This part stands on the table, houses the wiring of a 400 W table grill and carries its hot metal upper part. Datum: middle of the underside, z up.

- Cover: 0.5 mm sheet, underside at z = 47, inside 240 × 105 mm; its edge hangs to z = 38.3.
- Bracket: M4-tapped feet at (±14, ±39.5), underside z = 6. M4 × 6 screws from below, heads 3.1 high.
- Rubber feet: 6 mm stems at (±107.5, ±40).
- Snap-in parts, for panels up to 2.2 mm, centred at z = 22. At x = −120: outlet 32.5 × 25, bezel 40 × 28.5. At x = +120: inlet 27.5 × 20; switch 13 wide × 19.2 high at y = −29; fuse holder 12.7 round with a flat below, 12 across, at y = 28.
- Leads: 2.4 mm, up to five abreast, held apart; some slack in the middle.

It carries 40 N plus 10 N of weight. Expect warmth, spills and electrical faults. Air openings: 4 mm at most. 150,000 a year.

Live parts and warmth call for a flame-retardant, stiff plastic: PBT-GF30 V0, injection moulded with 1.8 mm walls. The end panels are up to 2.1 mm thick at the snap catches, within the 2.2 mm that these take. The tub tapers 3.5° for release. Its sloping ends can't seat a bezel, so flat upright pads stand at x = ±120, and a slide at each end forms the openings.

A lip 9 mm high carries the cover at z = 47, with 0.6 mm of play inside its edge. Below it a ledge stands out past the cover, whose edge stops 0.3 mm above.

Four 13 mm bosses rise to z = 6. They are hollow from below, 4.2 mm deep, so the 3.1 mm screw heads stay clear of the table. Thin ribs tie them to the walls.

Twelve floor slots, 2.5 mm wide, let air in. Four combs with 2.2 mm slots pinch the 2.4 mm leads, and walls between the inner two make a bay for the slack.

The model, in FreeCAD:

```python
"""Base."""

import FreeCAD as App
import Part
from FreeCAD import Vector
from math import radians, sqrt, tan

LENGTH, DEPTH, CORNER = 241, 106, 8
FOOT_H = 5
LEDGE_Z = 43
COVER_Z = 52.5
DRAFT = 1
TRAY_T = 0.5
M4_CLEAR = 4.5
BASE_H, BASE_IN, BASE_TAPER, BASE_EDGE_R, LEDGE_H, LEDGE_OUT = LEDGE_Z - FOOT_H, 0.6, 3.5, 3, 1.5, 0.8
PANEL_X, PORT_Z, PAD_H, OUTLET_PAD_W = LENGTH / 2 - 0.5, 27, 28.5, 40
FOOT_X = 107.5
FOOT_Y = 40
WALL = 1.8
LIP_H = COVER_Z - TRAY_T - LEDGE_Z
LIP_PLAY = 0.6
INLET_PAD_W = 80
SWITCH_Y = -29
FUSE_Y = 28
STEM_D = 6
BOSS_X, BOSS_Y, BOSS_D, BOSS_H, WEB_T, WEB_H = 14, 39.5, 13, 6, 1.1, 3
BOSSES = [(x, y) for x in (-BOSS_X, BOSS_X) for y in (-BOSS_Y, BOSS_Y)]
VENTS, VENT_X, VENT_PITCH, VENT_L, VENT_W = 6, 52, 8, 40, 2.5
BAY_X, BAY_Y, COMB_X, COMB_T, COMB_H = 28, 23, 68, 1.3, 15
LANES = 5
LANE_PITCH = 8
LANE_W = 2.2
LANE_H = 7
OUTLET_HOLE, INLET_HOLE, SWITCH_HOLE = (32.5, 25), (27.5, 20), (13, 19.2)  # for IEC 60320 sheet F, C14 and a 19 x 13 rocker
FUSE_HOLE_D, FUSE_HOLE_FLAT = 12.7, 12  # for a 5 x 20 panel fuse holder, which the flat keeps from turning
PADS, PAD_LOW = [(-1, OUTLET_PAD_W), (1, INLET_PAD_W)], PORT_Z - FOOT_H - PAD_H / 2


def block(length, width, height, taper_x, taper_y):
    """A block from a rectangle about the origin, up or down, narrowing as it goes."""
    x, y, rise = length / 2, width / 2, abs(height)
    far_x = x - rise * tan(radians(taper_x))
    far_y = y - rise * tan(radians(taper_y))
    wedge = Part.makeWedge(-x, 0, -y, -far_y, -far_x, x, rise, y, far_y, far_x)
    return wedge.rotated(Vector(0, 0, 0), Vector(1, 0, 0), 90 if height > 0 else -90)


def outline(inset, z, height, taper):
    """The body's plan, so far inside its edge, drawn up or down from a height and narrowing as it goes."""
    x, y, radius = LENGTH / 2 - CORNER, DEPTH / 2 - CORNER, CORNER - inset
    low, high = radius, radius - abs(height) * tan(radians(taper))
    if height < 0:
        low, high = high, low
    parts = [
        block(2 * (x + radius), 2 * y, height, taper, 0),
        block(2 * x, 2 * (y + radius), height, 0, taper),
    ]
    for turn, (way_x, way_y) in enumerate(((1, 1), (-1, 1), (-1, -1), (1, -1))):
        corner = Part.makeCone(low, high, abs(height), Vector(0, 0, min(height, 0)), Vector(0, 0, 1), 90)
        corner = corner.rotated(Vector(0, 0, 0), Vector(0, 0, 1), 90 * turn)
        parts.append(corner.translated(Vector(way_x * x, way_y * y, 0)))
    return parts[0].multiFuse(parts[1:]).removeSplitter().translated(Vector(0, 0, z))


def round_rim(shape, z, radius):
    """Fillet the edges that lie at a height."""
    return shape.makeFillet(radius, [e for e in shape.Edges if abs(e.CenterOfMass.z - z) < 0.01])


def base_room():
    """The inside of the base, before bosses and ribs."""
    inset, reach = BASE_IN + WALL, BASE_H - LEDGE_H
    room = round_rim(outline(inset, reach, WALL - reach, BASE_TAPER), WALL, BASE_EDGE_R - WALL)
    rise = LEDGE_H + LIP_H
    parts = [outline(inset - rise * tan(radians(DRAFT)), reach + rise, -rise, DRAFT)]
    for way, width in PADS:  # even panels behind the pads
        panel = block(10, width - 2 * WALL, PAD_LOW + 1 - reach, 0.6, 0.6)
        parts.append(panel.translated(Vector(way * (LENGTH / 2 - inset - 5), 0, reach)))
    return room.multiFuse(parts).removeSplitter()


def base_windows():
    """Openings for outlet, inlet, switch and fuse holder."""
    radius = FUSE_HOLE_D / 2
    flat = FUSE_HOLE_FLAT - radius
    half = sqrt(radius**2 - flat**2)
    x, z = PANEL_X - 2 * WALL, PORT_Z - FOOT_H
    start, end = Vector(x, FUSE_Y - half, z - flat), Vector(x, FUSE_Y + half, z - flat)
    arc = Part.Arc(start, Vector(x, FUSE_Y, z + radius), end).toShape()
    fuse = Part.Face(Part.Wire([arc, Part.makeLine(end, start)]))
    windows = [fuse.extrude(Vector(4 * WALL, 0, 0))]
    for way, y, (width, height) in ((-1, 0, OUTLET_HOLE), (1, 0, INLET_HOLE), (1, SWITCH_Y, SWITCH_HOLE)):
        corner = Vector(way * PANEL_X - 2 * WALL, y - width / 2, z - height / 2)
        windows.append(Part.makeBox(4 * WALL, width, height, corner))
    return windows


def base_body():
    """The base's outer form: tub, ledge, lip and pads."""
    reach = BASE_H - LEDGE_H
    body = round_rim(outline(BASE_IN, reach, -reach, BASE_TAPER), 0, BASE_EDGE_R)
    ledge = outline(-LEDGE_OUT, BASE_H, -LEDGE_H, 10)
    lip = round_rim(outline(TRAY_T + LIP_PLAY, BASE_H, LIP_H, DRAFT), BASE_H + LIP_H, 0.3)
    parts = [ledge, lip]
    for way, width in PADS:
        corner = Vector(way * (PANEL_X - 3) - 3, -width / 2, PAD_LOW)
        parts.append(Part.makeBox(6, width, reach - PAD_LOW, corner))
    return body.multiFuse(parts).removeSplitter()


def wire_guides():
    """Four combs hold each lead in a slot of its own; walls between the inner two keep the slack off the bracket and its bosses."""
    slope = tan(radians(DRAFT / 2))
    bay = block(
        2 * (BAY_X + COMB_H * slope) - COMB_T,
        2 * (BAY_Y + COMB_H * slope) - COMB_T,
        -COMB_H,
        DRAFT / 2,
        DRAFT / 2,
    ).translated(Vector(0, 0, COMB_H))
    guides = block(2 * BAY_X + COMB_T, 2 * BAY_Y + COMB_T, COMB_H, DRAFT / 2, DRAFT / 2).cut(bay)
    comb = block(COMB_T, 2 * BAY_Y + COMB_T, COMB_H, DRAFT / 2, DRAFT / 2)
    guides = guides.multiFuse([comb.translated(Vector(x, 0, 0)) for x in (-COMB_X, COMB_X)])

    lanes = [(i - (LANES - 1) / 2) * LANE_PITCH for i in range(LANES)]
    top, bottom = LANE_W / 2, LANE_W / 2 - LANE_H * slope
    slot = [(-top, COMB_H), (-bottom, COMB_H - LANE_H), (bottom, COMB_H - LANE_H), (top, COMB_H)]
    lead_in = [(LANE_W, COMB_H), (0, COMB_H + LANE_W), (-LANE_W, COMB_H), (0, COMB_H - LANE_W)]
    reach = COMB_X + COMB_T
    for profile in (slot, lead_in):
        wire = Part.makePolygon([Vector(-reach, y, z) for y, z in profile + profile[:1]])
        cutter = Part.Face(wire).extrude(Vector(2 * reach, 0, 0))
        guides = guides.cut([cutter.translated(Vector(0, y, 0)) for y in lanes])
    return guides.removeSplitter()


def vent():
    """One vent's slot, about the origin."""
    r = VENT_W / 2
    y = VENT_L / 2 - r
    a, b, c, d = Vector(r, y, 0), Vector(-r, y, 0), Vector(-r, -y, 0), Vector(r, -y, 0)
    wire = Part.Wire(
        [
            Part.Arc(a, Vector(0, y + r, 0), b).toShape(),
            Part.makeLine(b, c),
            Part.Arc(c, Vector(0, -y - r, 0), d).toShape(),
            Part.makeLine(d, a),
        ]
    )
    return Part.Face(wire).extrude(Vector(0, 0, WALL))


body, room, windows, guides = base_body(), base_room(), base_windows(), wire_guides()
base = body.cut(room).cut(windows).removeSplitter()
parts = []
for x, y in BOSSES:  # wells for the screws
    parts.append(Part.makeCone(BOSS_D / 2, BOSS_D / 2 - 0.1, BOSS_H - WALL, Vector(x, y, WALL)))
for x in (-BOSS_X, BOSS_X):  # ribs tie them to the walls
    rib = block(WEB_T, DEPTH - 4 * WALL, WEB_H + 0.5, DRAFT, DRAFT)
    parts.append(rib.translated(Vector(x, 0, WALL - 0.5)))
parts.append(guides.translated(Vector(0, 0, WALL)))
base = base.multiFuse(parts).removeSplitter()

roots = []
for edge in base.Edges:
    centre = edge.CenterOfMass
    if (
        abs(centre.x) < COMB_X + COMB_T
        and abs(centre.y) < BOSS_Y + BOSS_D / 2
        and abs(centre.z - WALL) < 0.01
    ):
        roots.append(edge)
base = base.makeFillet(WALL / 4, roots)

base = base.cut(
    [
        Part.makeCone(BOSS_D / 2 - WALL + 0.1, BOSS_D / 2 - WALL, BOSS_H - WALL, Vector(x, y, 0))
        for x, y in BOSSES
    ]
)
base = base.cut([Part.makeCylinder(M4_CLEAR / 2, BOSS_H, Vector(x, y, 0)) for x, y in BOSSES])
# vents and the feet's holes
slot = vent()
base = base.cut(
    [
        slot.translated(Vector(way * VENT_X + (i - (VENTS - 1) / 2) * VENT_PITCH, 0, 0))
        for way in (-1, 1)
        for i in range(VENTS)
    ]
)
base = base.cut(
    [
        Part.makeCylinder(STEM_D / 2, WALL, Vector(x, y, 0))
        for x in (-FOOT_X, FOOT_X)
        for y in (-FOOT_Y, FOOT_Y)
    ]
)

result = base.removeSplitter()
Part.show(result)
```
